Two of these drive a toy tank's track wheels. A third one pins its head together and stands still.

Measure from the floor of the blind socket in the drive gear. The socket runs from 0 to 7.8 mm, a bush sits from 8.0 to 15.8, and the wheel's hub from 16.0 to 23.8; nothing may stick out of the hub. All three have cross-shaped holes, 4.9 across, with one slot 1.82 wide and the other 1.86. In the head it also passes through a plain 4.9 round hole.

The wheel stalls at 110 N mm, and its track then pulls sideways with 6 N at the middle of the hub. A child of 8 pushes the axle in and pulls it out by hand, many times, yet the wheel must not walk off in play. 150,000 a year.

The two slot widths decide the fit. With arms 1.84 mm thick, the axle is 0.02 tight in one slot and free in the other, so it holds but a child can still move it. Tight in both would double the push. The force is to be tested.

Across the arms it is 4.7 mm, loose in the round hole. It is 23.8 long, flush with the hub, and both ends are bevelled by 0.5 to find the hole.

At stall the twist gives 110 × 1.84 / 15.7 = 13 MPa of shear. The track's pull acts 12.1 mm from the gear's socket: 6 × 12.1 / 7.4 = 10 MPa of bending. Together that is about 25 MPa, which acetal stands, and it slides in and out of the holes without galling. The axle is injection moulded in a mould split along its length and gated at one end.

The part in FreeCAD (millimetres):

```python
"""Axle 3, along z with its middle at the origin: the floor of the gear's socket is at z = -11.9, the hub's outer face at z = 11.9."""

import FreeCAD as App
import Part
from FreeCAD import Vector

GRID = 8
AXLE = 4.7
AXLE_ARM = 1.84


def turned(*points):
    """A solid of revolution about z through (radius, z)."""
    corners = [Vector(r, 0, z) for r, z in points]
    profile = Part.Face(Part.makePolygon(corners + corners[:1]))
    return profile.revolve(Vector(0, 0, 0), Vector(0, 0, 1), 360)


def cross(across, arms, start, end):
    along_x = Part.makeBox(across, arms[0], end - start, Vector(-across / 2, -arms[0] / 2, start))
    along_y = Part.makeBox(arms[1], across, end - start, Vector(-arms[1] / 2, -across / 2, start))
    return along_x.fuse(along_y).removeSplitter()


def axle_shank(start, end):
    core = turned((0, start), (AXLE / 2 - 0.5, start), (AXLE / 2, start + 0.5), (AXLE / 2, end - 0.5), (AXLE / 2 - 0.5, end), (0, end))
    # the seam of the round faces lies between the arms
    core = core.rotated(Vector(0, 0, 0), Vector(0, 0, 1), 45)
    return cross(AXLE + 1, (AXLE_ARM, AXLE_ARM), start, end).common(core).removeSplitter()


count = 3

result = axle_shank(0.1 - count * GRID / 2, count * GRID / 2 - 0.1)
Part.show(result)
```
